- Core of a short link in a helicopter's rotor head. It joins a mixing arm to the stabiliser bar's rocker, and pushes and pulls once a turn at 1,300 rpm.
- A bought plastic ball end screws onto each end. Its M3 thread runs from 7.5 to 18 mm from the ball's centre.
- The ball centres are 54.4 mm apart at the middle setting.
- The fitter trims blade tracking by screwing the ends in or out, and needs to shorten the link by about 3 mm.
- Load: about 90 N either way with a servo stalled.
- Rain and spray. 200 a year.

With M3 ball ends, 3 mm rod is the natural stock: it's cut to length and threaded, with no turning. Stainless 304 stands the spray without a coating that would clog the threads.

I choose 36 mm of length. Each end then stops 9.2 mm from its ball's centre, so 8.8 mm of thread is engaged, nearly three diameters. The rod can go 1.7 mm deeper at both ends, which shortens the link by 3.4 mm. Both ends have 11 mm of thread, enough for that.

Strength isn't the limit. At the thread's 2.39 mm core, 90 N gives 20 MPa. Over 54.4 mm between ball centres the same core would buckle only at about 1,000 N.

CAD program (CadQuery, mm):

```python
"""Seesaw rod."""

import cadquery as cq

ROD_D = 3
RODS = {"Seesaw rod": 36}


def link_rod(name):
    """3 mm rod, threaded M3 at both ends."""
    return cq.Workplane("XY").circle(ROD_D / 2).extrude(RODS[name])


result = link_rod("Seesaw rod")
```
